A small box on top of a motor holds the feedback electronics and turns by hand, so that the cable can leave in any useful direction. Datum is the swivel's axis at the top of the motor's tower; x points to the socket. The tower's bore is 24 mm to 9.4 mm deep, then 22 mm to 17 mm. An M4 set screw enters 5.5 mm down and is tightened to 0.6 Nm. The box must turn at least 240° and no full turn, since a 3.2 mm harness comes up through the middle. Inside is a board 58 x 23 x 1.6 mm, underside at 13.6 mm, with an RJ45 jack 16 mm wide and 13.5 mm high on it, its mouth at x = 56.5 mm. A silicone sleeve seals the jack in a well 20 mm square. A lid with a gasket closes the box at x = -15 mm, on four M2.5 screws 21 mm apart across and 26 mm apart in height, centred 18.5 mm up. The cable's hood hooks over a 25 mm square nose. A 30 N tug there must not turn it. Reach is limited to 70 mm. Splash-proof, screened, 20,000 yearly.

Zinc die casting gives 2.2 mm walls, fine detail and an electrical screen in one shot. Three slides form the room, the socket and the hollow swivel.

The swivel fits the bore in two steps, 23.94 mm and 21.9 mm, with the O-ring on the lower. The set screw bears on a groove floor 20 mm across, over a 3 mm wall. At 0.6 Nm it presses with about 750 N, which holds 0.2 × 750 × (10 + 12) mm = 3.3 Nm; the tug makes 30 × 58.5 mm = 1.8 Nm. A land 10.9 mm wide interrupts the groove and stops the screw both ways, after 276°.

The end opposite the socket is open, so the board slides in like a drawer. Short guides catch its front corners with 0.2 mm of play. The nose is 25 mm square, and behind it a neck 0.9 mm deep takes the hood's hooks. Its rim lies 2 mm beyond the jack's mouth.

The part in CadQuery (millimetres):

```python
"""Signal housing."""

import math
import cadquery as cq

STOCK = 0.6
DRAFT = math.tan(math.radians(1))
CORE_DRAFT = math.tan(math.radians(2))
PITCH = {2.5: 0.45, 3: 0.5, 4: 0.7, 5: 0.8, 8: 1.25}
POINT = math.tan(math.radians(20))  # height of a 140 degree drill's point, per radius
GLAND_DEEP = 1.15
GLAND_WIDE = 2
SPIGOT_PLAY = 0.1
BOARD_T = 1.6
SWIVEL_D = 24
SWIVEL_PLAY = 0.06
SWIVEL_L = 16
SWIVEL_BORE = 14
SWIVEL_SEAL_D = 22
SWIVEL_STEP = 9
STOP_AT, STOP_GROOVE_D, STOP_GROOVE_W, STOP_LAND, SWIVEL_GROOVE_AT = 5.5, 20, 4.4, 10.9, 11.5
BOX_FROM, BOX_TO, BOX_W, BOX_LIFT, BOX_H, BOX_R, BOX_WALL = -15, 46, 30, 1, 35, 2.5, 2.2
BOX_MID = BOX_LIFT + BOX_H / 2
SOCKET_TO, SOCKET_W, SOCKET_Z, SOCKET_R, SOCKET_BORE = 58.5, 25, 23, 5, 20
NECK_L, NECK_DEEP, NOSE_LEAD = 2.5, 0.9, 0.6  # the hooks of the drive maker's IP67 push-pull RJ45 hood catch in the neck
LID_SCREWS = (21, 26)
LID_TAP = 7
BOX_LOBE = 2.7
CARD_W = 23
CARD_Z = 13.6
CARD_PLAY = 0.2
RAIL_L = 8
RAIL_W = 1.3
CARD_TOP = CARD_Z + BOARD_T
JACK = (21.4, 16, 13.5)
WELL_AT = 46.5


def outline(corners, plane="XY", offset=0):
    """The closed wire through corners (x, y) or (x, y, radius)."""
    points = [cq.Vector(*c[:2]) for c in corners]
    wire = cq.Workplane(plane).workplane(offset=offset)
    for k, p in enumerate(points):
        r = corners[k][2] if len(corners[k]) > 2 else 0
        a, b = (points[k - 1] - p).normalized(), (points[(k + 1) % len(points)] - p).normalized()
        half = a.getAngle(b) / 2
        start = p + a * (r / math.tan(half)) if r else p
        wire = wire.lineTo(start.x, start.y) if k else wire.moveTo(start.x, start.y)
        if r:
            mid = p + (a + b).normalized() * (r / math.sin(half) - r)
            end = p + b * (r / math.tan(half))
            wire = wire.threePointArc((mid.x, mid.y), (end.x, end.y))
    return wire.close()


def inset(corners, by):
    """The corners of an anticlockwise outline, moved inward."""
    points, moved = [cq.Vector(*c[:2]) for c in corners], []
    for k, p in enumerate(points):
        a, b = (p - points[k - 1]).normalized(), (points[(k + 1) % len(points)] - p).normalized()
        q = p + cq.Vector(0, 0, 1).cross(a + b) * (by / (1 + a.dot(b)))
        r = corners[k][2] if len(corners[k]) > 2 else 0
        moved.append((q.x, q.y, r and r - math.copysign(1, a.cross(b).z) * by))
    return moved


def oblong(w, h, r, x=0, y=0):
    return [(x + i * w / 2, y + j * h / 2, r) for i, j in ((1, -1), (1, 1), (-1, 1), (-1, -1))]


def drafted(corners, wide_at, narrow_at, slope=DRAFT, plane="XY"):
    """A prism that has these corners at one level and narrows toward another."""
    wide = outline(corners, plane, wide_at).val()
    narrow = outline(inset(corners, slope * abs(narrow_at - wide_at)), plane, narrow_at).val()
    return cq.Workplane(obj=cq.Solid.makeLoft([wide, narrow], True))


def turned(profile):
    """The solid that a profile of (r, z) sweeps about z."""
    return cq.Workplane("XZ").polyline(profile).close().revolve(360, (0, 0, 0), (0, 1, 0))


def drill_depth(size, deep):
    """How far the tap drill's full diameter goes."""
    return deep + 2 * PITCH[size]


def tapped(size, deep):
    """A blind tapped hole, from z = 0 down."""
    core, end = round(size - PITCH[size], 2) / 2, drill_depth(size, deep)
    return turned([(0, 1), (size / 2, 1), (size / 2, -deep), (core, -deep), (core, -end), (0, -end - core * POINT)])


def gland(d, at):
    """Corners of an O-ring groove in a spigot, toward rising z."""
    return [(d / 2, at), (d / 2 - GLAND_DEEP, at), (d / 2 - GLAND_DEEP, at + GLAND_WIDE), (d / 2, at + GLAND_WIDE)]


def crowned(w, h, r, z):
    """A section across the signal housing, drafted from its middle toward both sides."""
    drop = 1.2 * DRAFT * w / 2
    return [(0, z - h / 2), (w / 2, z - h / 2 + drop, r), (w / 2, z + h / 2 - drop, r), (0, z + h / 2), (-w / 2, z + h / 2 - drop, r), (-w / 2, z - h / 2 + drop, r)]


def box_mouth(wall, lobe, r=1.3, lobe_r=2.2):
    """The opening between housing and lid, with a lobe in each corner for a screw."""
    w, h, y, z = BOX_W / 2 - wall, BOX_H / 2 - wall, LID_SCREWS[0] / 2 - lobe, LID_SCREWS[1] / 2 - lobe
    quarter = [(w, z, r), (y, z, lobe_r), (y, h, r)]
    half = quarter + [(-a, b, r) for a, b, r in quarter[::-1]]
    return [(a, b + BOX_MID, r) for a, b, r in half + [(-a, -b, r) for a, b, r in half]]


def box_room():
    """What the rear slide forms, with the guides for the board's front corners."""
    end = BOX_TO - BOX_WALL - 0.3
    room = drafted(box_mouth(BOX_WALL, BOX_LOBE), BOX_FROM - STOCK, end, 0.8 * DRAFT, "YZ")
    for side in (1, -1):
        for z in (CARD_Z - CARD_PLAY - 1.15, CARD_Z + BOARD_T + CARD_PLAY + 1.15):
            room = room.cut(drafted(oblong(5, 2.3, 0, side * (CARD_W / 2 - RAIL_W + 2.5), z), end + 0.1, end - RAIL_L, DRAFT, "YZ"))
    return room


def socket_room():
    """What the front slide forms: the well for the jack's seal and the window for the jack."""
    well = drafted(oblong(SOCKET_BORE + 0.2, SOCKET_BORE + 0.2, 3, 0, SOCKET_Z), SOCKET_TO, WELL_AT, DRAFT, "YZ")
    window = drafted(oblong(JACK[1] + 1, JACK[2] + 1, 0.5, 0, CARD_TOP + JACK[2] / 2), WELL_AT, BOX_TO - BOX_WALL - 0.3, CORE_DRAFT, "YZ")
    return well.union(window)


def swivel_core():
    """What the lower slide forms."""
    wide, top = SWIVEL_BORE / 2 + 0.2, BOX_LIFT + BOX_WALL + 1
    return turned([(0, -SWIVEL_L), (wide, -SWIVEL_L), (wide - 1.2 * DRAFT * (top + SWIVEL_L), top), (0, top)])


box = outline(crowned(BOX_W, BOX_H, BOX_R, BOX_MID), "YZ", BOX_FROM).extrude(BOX_TO - BOX_FROM)
# the front wall's draft
side_at = BOX_TO - 1.2 * DRAFT * BOX_W
box = box.intersect(
    cq.Workplane("XY")
    .polyline([(BOX_FROM - 1, -BOX_W), (side_at, -BOX_W), (BOX_TO, 0), (side_at, BOX_W), (BOX_FROM - 1, BOX_W)])
    .close()
    .extrude(BOX_H + 5)
)

# the socket: a neck for the hood's hooks, and a lead-in for its seal
nose = crowned(SOCKET_W, SOCKET_W, SOCKET_R, SOCKET_Z)
box = (
    box.union(outline(inset(nose, NECK_DEEP), "YZ", BOX_TO - 1).extrude(NECK_L + 1))
    .union(outline(nose, "YZ", BOX_TO + NECK_L).extrude(SOCKET_TO - NOSE_LEAD - BOX_TO - NECK_L))
    .union(drafted(nose, SOCKET_TO - NOSE_LEAD, SOCKET_TO, 0.6, "YZ"))
)

# the swivel's shoulder, journal and O-ring groove
upper, r = (SWIVEL_D - SWIVEL_PLAY) / 2, (SWIVEL_SEAL_D - SPIGOT_PLAY) / 2
shoulder = SWIVEL_D / 2 + 0.4 + 1.8
swivel = turned([
    (0, -SWIVEL_L), (r - 0.6, -SWIVEL_L), (r, 0.6 - SWIVEL_L),
    *gland(2 * r, -SWIVEL_GROOVE_AT - GLAND_WIDE),
    (r, -SWIVEL_STEP), (upper, -SWIVEL_STEP), (upper, 0),
    (shoulder, 0), (shoulder, BOX_LIFT + 1), (0, BOX_LIFT + 1),
])

# the groove on whose floor the swivel's set screw clamps, and the land that stops it both ways
floor, w, rim = STOP_GROOVE_D / 2, STOP_GROOVE_W / 2, SWIVEL_D / 2 + 0.8
track = turned([(floor, -STOP_AT - w), (rim, -STOP_AT - w - 0.25), (rim, w + 0.25 - STOP_AT), (floor, w - STOP_AT)])
land = cq.Workplane("XY").center(-SWIVEL_D / 2, 0).rect(SWIVEL_D, STOP_LAND).extrude(-SWIVEL_L)
box = box.union(swivel).cut(track.cut(land))

for room in (box_room(), socket_room(), swivel_core()):
    box = box.cut(room)

screw_hole = tapped(2.5, LID_TAP).val()
screw_holes = (
    cq.Workplane(cq.Plane(origin=(BOX_FROM, 0, BOX_MID), xDir=(0, 0, 1), normal=(-1, 0, 0)))
    .rarray(*LID_SCREWS[::-1], 2, 2)
    .eachpoint(lambda loc: screw_hole.moved(loc), True)
)
result = box.cut(screw_holes)
```
